On a robot's front wheel, torque passes from a metal hub to a plastic rim through two discs, one on each side; this is the one that faces outward. Hub and rim end in the same plane. The hub is 42 mm across, with four M4 threads on a 32 mm circle, and the rim has six M4 threads on a 104 mm circle. The peak torque of 20 N m is shared equally with the other disc. An M6 screw in the hub's centre holds the wheel on its axle, and must be reached with a hex key while the disc is on. Track lugs sweep past at a radius of 59 mm. Mud and stones get into the wheel and should find a way out. Two per robot: 50 a year.

The disc sees 10 N m. At the hub that is 10 / 0.016 / 4 = 156 N a screw; at the rim only 32 N. So the middle needs the most material. I mill the disc from 9.53 mm HDPE sheet, leave a 47 mm boss at full thickness, and face the rest down to 6.35 mm. Below their countersinks the hub's screws bear on about 7.3 mm of plastic, at some 5 MPa. HDPE takes knocks from stones and doesn't corrode.

The outside is 117 mm across, which keeps it 0.5 mm inside the lugs' path. Three spokes, 22 mm wide, leave large windows between boss and rim, so that mud falls out; their corners are rounded to 3.5 mm to avoid cracks and suit the cutter.

All ten screw heads are countersunk, so none stands proud to catch on debris. A 13 mm hole in the middle lets the key reach the axle's screw.

The part in CadQuery (millimetres):

```python
"""Outer disc."""

import math
import cadquery as cq

CLEAR = {2.5: 2.9, 3: 3.4, 4: 4.5, 5: 5.5, 6: 6.6, 8: 9}
COUNTERSINK = {3: 6.8, 4: 9}  # for ISO 10642 heads
PLATE = 6.35
RIM_BORE_R = 46
DISC_R = 58.5
SPOKE_W = 22
RIM_SCREW_R = 52
HUB_MARGIN, WINDOW_FILLET, BOSS_TOP = 2.5, 3.5, 9.53  # the windows keep so far from the hub; the front wheels' bosses fill what lies within them
DRIVE_HUB_D = 42
DRIVE_SCREW_R = 16


def polar(r, angle):
    return r * math.cos(math.radians(angle)), r * math.sin(math.radians(angle))


def ring_of(r, count, start=0):
    return [polar(r, start + 360 * k / count) for k in range(count)]


bore = 13
hub_d = DRIVE_HUB_D
screw_r = DRIVE_SCREW_R
top = BOSS_TOP

spokes = (
    cq.Workplane("XY")
    .polarArray(RIM_BORE_R, 0, 360, 3)
    .rect(1.5 * RIM_BORE_R, SPOKE_W)
    .extrude(PLATE)
)
windows = (
    cq.Workplane("XY")
    .circle(RIM_BORE_R)
    .circle(hub_d / 2 + HUB_MARGIN)
    .extrude(PLATE)
    .cut(spokes)
    .edges("|Z")
    .fillet(WINDOW_FILLET)
)
boss = cq.Workplane("XY").circle(hub_d / 2 + HUB_MARGIN).extrude(top)

disc = (
    cq.Workplane("XY")
    .circle(DISC_R)
    .extrude(PLATE)
    .cut(windows)
    .union(boss)
    .copyWorkplane(cq.Workplane("XY", origin=(0, 0, top)))
    .pushPoints([(0, 0)])
    .hole(bore)
    .pushPoints(ring_of(screw_r, 4, 45))
    .cskHole(CLEAR[4], COUNTERSINK[4], 90)
    .copyWorkplane(cq.Workplane("XY", origin=(0, 0, PLATE)))
    .pushPoints(ring_of(RIM_SCREW_R, 6))
    .cskHole(CLEAR[4], COUNTERSINK[4], 90)
)

result = disc
```
